- Joins both ends of a toothed drive belt to the carriage of a linear axis. 400 a year, working indoors under a dust cover.
- Datum: middle of a recess in the carriage's saddle, z = 0 on its floor. The recess is 112 mm long in the direction of travel, 4 mm deep and open at both sides.
- M4 threads in that floor: x ±12 and ±44, y ±21.5 mm.
- Belt: 8M, 30 mm wide, teeth down, 3.35 mm high. The land between its teeth runs at z 7.9. The two ends meet at x = 0, and at least six teeth of each must be held.
- Two clamp bridges press on the belt's back. Their feet stand at z 4, 31.5 mm apart inside, over the same threads.
- The part goes in from above, through an opening 58 mm wide. The carriage's neck then leaves it a room 116 mm long and 19 mm high.
- Worst load: about 5.0 kN along x on one belt end, in an emergency stop of the empty carriage, at 3 m/s against its end buffer. That is 500 N belt tension, 436 N drive thrust, and 3.5 kg of belt and turning parts at 1,170 m/s². The buffer has 950 N/mm and stops 6.2 kg in all, of which the carriage is 2.7 kg; with the 40 kg payload the stop is softer, at 430 m/s².

What matters here is that the belt can't creep, so it is held by its teeth and not by friction. Fourteen grooves at 8 mm pitch give each end seven teeth. At 5.0 kN that is about 710 N a tooth.

The block is 111.9 mm long in the 112 mm recess. Its end face therefore pushes on the saddle, and the screws are spared the shear. The pressure there is 5,000 / (54 x 4) = 23 MPa, little for 6061.

The grooves are 3.4 mm deep with round floors, milled along the teeth with a ball cutter. They lie in a ridge 31 mm wide, 1 mm more than the belt. Beside it the block drops to 4 mm, level with the saddle's top, where the clamps stand. These flanks are 0.5 mm lower than the groove floors, so the cutter runs out freely. Eight 4.5 mm holes take the screws. The part is milled from flat bar and anodised.

CAD program (OpenSCAD, mm):

```openscad
// Belt holder. Both ends of the main belt lie in its teeth and meet at its middle.

$fn = 96;

CLEAR_M4 = 4.5;
DECK_H = 35;
BLOCK_TOP = 30;
NECK_WIDTH = 54;
SADDLE_THICK = 11;
SADDLE_UNDER_H = DECK_H + BLOCK_TOP;
SADDLE_H = SADDLE_UNDER_H + SADDLE_THICK;
HOLDER_TEETH = 14;
HOLDER_WIDTH = NECK_WIDTH;
HOLDER_THICK = 7.9;
HOLDER_UNDER_H = 72;
BELT_CLAMP_XS = [-28, 28];
HOLDER_TOOTH_WIDTH = 31;
BELT_CLAMP_HOLES = [for (x = [-16, 16], y = [-21.5, 21.5]) [x, y]];
HOLDER_SCREWS = [for (at = BELT_CLAMP_XS, p = BELT_CLAMP_HOLES) [at + p[0], p[1]]];
HTD8_PITCH = 8;
HTD8_TOOTH_R = 2.55;
HTD8_GROOVE = 3.4;
HOLDER_LENGTH = HOLDER_TEETH * HTD8_PITCH;
eps = 0.01;


module groove() {
    hull()
        for (s = [-1, 1])
            translate([0, s * (HTD8_GROOVE - HTD8_TOOTH_R)])
                circle(HTD8_TOOTH_R);
}

module profile() {
    difference() {
        translate([-(HOLDER_LENGTH - 0.1) / 2, 0])
            square([HOLDER_LENGTH - 0.1, HOLDER_THICK]);
        for (i = [0 : HOLDER_TEETH - 1])
            translate([(i - (HOLDER_TEETH - 1) / 2) * HTD8_PITCH, HOLDER_THICK])
                groove();
    }
}

module bore(places, d, depth) {
    for (p = places)
        translate([p[0], p[1], -eps])
            cylinder(d = d, h = depth + 2 * eps);
}

module holder() {
    difference() {
        rotate([90, 0, 0])
            linear_extrude(HOLDER_WIDTH, center = true)
                profile();
        for (s = [0, 1])
            mirror([0, s, 0])
                translate([-HOLDER_LENGTH, HOLDER_TOOTH_WIDTH / 2, SADDLE_H - HOLDER_UNDER_H])
                    cube([2 * HOLDER_LENGTH, HOLDER_WIDTH, HOLDER_THICK]);
        bore(HOLDER_SCREWS, CLEAR_M4, HOLDER_THICK);
    }
}

holder();
```
